This piece holds a servo to the side of a slide's drive housing and slides to tension their belt; 400 a year. Measured in mm from the drive shaft's axis, toward the slide's body and up, the servo's axis is at -131.7/0 (adjustable 3 nearer and 2 further), the housing's M6 threads are at -50 and 42/±44, a fixed 56 mm boss surrounds the shaft, a 12 by 38 mm tensioning block is screwed on at 50/±14 with M4, a belt cover's M4 posts stand at 56/±48 and -178/±30, and the body begins at 70. The servo (8 kg, 14.3 Nm peak) has a 110 mm register up to 6 mm high and four M8 on a 145 mm circle, its 63 mm pulley must enter with it, and the belt runs 35 mm out from the housing and pulls 480 N.

The servo hangs about 130 mm from the screws, so its weight turns the plate with some 10 Nm. Its peak torque adds 21.5 Nm through the 3:2 belt, some 32 Nm in all. Four M6 screws clamp it, spread over 92 by 88 mm; at 6 kN each and a friction of 0.15 they hold some 230 Nm.

The plate is milled from 6061-T6, 256 by 120 by 23 mm, which gives the servo's M8 screws a full 22 mm of thread and stays 12 mm below the belt. Servo and housing bear on the same flat face, so the two shafts stay parallel. Register, motor threads and guide slot are cut from that face in one set-up, so they line up.

A slot 56.1 mm wide slides on the 56 mm boss and guides the plate there. The boss is round, so only the screws keep the plate from turning: while they are loose, their 0.3 mm of play each way lets the servo sag some 0.8 mm about the drive shaft, which alters neither the distance between the shafts nor their parallelism. The guide slot and the four screw slots allow 5 mm of travel. At full slack the plate still clears the body by 3 mm.

The register is 6.5 mm deep, and an 84 mm opening lets the servo's pulley through. The back is milled down to a 13 mm floor around the opening, along the middle and under the screws. A pocket 3 mm deep takes the tensioning block's push.

The model, in CadQuery:

```python
"""Motor plate. About the drive shaft; the motor's face lies at z = 0."""

import cadquery as cq

DRIVE_Y = -70
PITCHES = {4: 0.7, 5: 0.8, 6: 1.0, 8: 1.25}
TAP_DRILL = {4: 3.3, 5: 4.2, 6: 5.0, 8: 6.8}
CLEARANCE = {4: 4.5, 5: 5.5, 6: 6.6, 8: 9.0}
DRILL_PAST = 3  # pitches of drilled hole under a blind thread
CENTRES = 131.72  # of the 490 mm belt
RETAINER_D = 56
PLATE_Y, PLATE_L, PLATE_H, PLATE_T, PLATE_R, PLATE_CHAMFER = -6, 256, 120, 23, 2, 1
REGISTER_D, REGISTER_DEPTH, OPENING_D, MOTOR_PCD = 110, 6.5, 84, 145
MOTOR_HOLES = [(-CENTRES + a * MOTOR_PCD / 8**0.5, b * MOTOR_PCD / 8**0.5) for a in (-1, 1) for b in (-1, 1)]
JACK_HOLES = [(-CENTRES - 41, s * 46) for s in (-1, 1)]
PLATE_FLOOR, PLATE_POCKET_D, PLATE_CHANNEL = 13, 96, 62
PLATE_SLACK, PLATE_TAKE_UP = 3, 2  # the plate slides toward the body and away from it
PLATE_SLIDE, SLIDE_X = PLATE_SLACK + PLATE_TAKE_UP, (PLATE_TAKE_UP - PLATE_SLACK) / 2
PLATE_SEAT_W, PLATE_GUIDE = 14, RETAINER_D + 0.1
PLATE_HOLES = [(x, s * 44) for x in (-50, 42) for s in (-1, 1)]  # a key reaches them past the tensioned belt
PLATE_SLOTS = [(x + SLIDE_X, y) for x, y in PLATE_HOLES]
ADJUSTER_X = 50
ADJUSTER_Z = PLATE_T - 3
ADJUSTER_L = 38
ADJUSTER_W = 12
ADJUSTER_SCREWS = 28
ADJUSTER_PLAY = 0.1
ADJUSTER_THREAD = 9
PILLAR_THREAD = 8
PILLARS = [(56, s * 48) for s in (-1, 1)] + [(-178, s * 30) for s in (-1, 1)]  # from the drive shaft


def tapped(places, size, depth):
    """A blind tapped hole at the current locations."""
    return places.cboreHole(TAP_DRILL[size], size, depth, depth + DRILL_PAST * PITCHES[size])


PLATE_MIDDLE = PLATE_Y - PLATE_L / 2 - DRIVE_Y
ADJUSTER_HOLES = [(ADJUSTER_X, s * ADJUSTER_SCREWS / 2) for s in (-1, 1)]

part = (
    cq.Workplane("XY", origin=(PLATE_MIDDLE, 0, 0))
    .rect(PLATE_L, PLATE_H)
    .extrude(PLATE_T)
    .edges("|Z")
    .fillet(PLATE_R)
    .faces("<Z")
    .edges()
    .chamfer(PLATE_CHAMFER)
)

pockets = (
    cq.Workplane("XY", origin=(0, 0, PLATE_FLOOR))
    .pushPoints([(-CENTRES, 0)])
    .circle(PLATE_POCKET_D / 2)
    .extrude(PLATE_T)
    .pushPoints([((PLATE_TAKE_UP - CENTRES) / 2, 0)])
    .slot2D(CENTRES + PLATE_TAKE_UP + PLATE_CHANNEL, PLATE_CHANNEL)
    .extrude(PLATE_T)
    .pushPoints(PLATE_SLOTS)
    .slot2D(PLATE_SLIDE + PLATE_SEAT_W, PLATE_SEAT_W)
    .extrude(PLATE_T)
)
slots = (
    cq.Workplane("XY")
    .pushPoints([(SLIDE_X, 0)])
    .slot2D(PLATE_SLIDE + PLATE_GUIDE, PLATE_GUIDE)
    .extrude(PLATE_T)
    .pushPoints(PLATE_SLOTS)
    .slot2D(PLATE_SLIDE + CLEARANCE[6], CLEARANCE[6])
    .extrude(PLATE_T)
)
adjuster = (
    cq.Workplane("XY", origin=(ADJUSTER_X, 0, ADJUSTER_Z))
    .slot2D(ADJUSTER_L + ADJUSTER_W + ADJUSTER_PLAY, ADJUSTER_W + ADJUSTER_PLAY, 90)
    .extrude(PLATE_T)
)
part = part.cut(pockets).cut(slots).cut(adjuster)

top = part.faces(">Z").workplane(offset=ADJUSTER_Z - PLATE_T, origin=(0, 0, 0))
part = tapped(top.pushPoints(ADJUSTER_HOLES), 4, ADJUSTER_THREAD)

part = (
    part.faces("<Z")
    .workplane(origin=(0, 0, 0))
    .pushPoints([(-CENTRES, 0)])
    .cboreHole(OPENING_D, REGISTER_D, REGISTER_DEPTH)
    .faces("<Z")
    .edges(cq.selectors.RadiusNthSelector(-1))
    .chamfer(PLATE_CHAMFER)
)
for size, holes in ((8, MOTOR_HOLES), (6, JACK_HOLES)):
    part = (
        part.faces("<Z")
        .workplane(origin=(0, 0, 0))
        .pushPoints(holes)
        .cskHole(size, size + 2 * PLATE_CHAMFER, 90)
    )

top = part.faces(">Z").workplane(origin=(0, 0, 0))
part = tapped(top.pushPoints(PILLARS), 4, PILLAR_THREAD + 2)

result = part
```
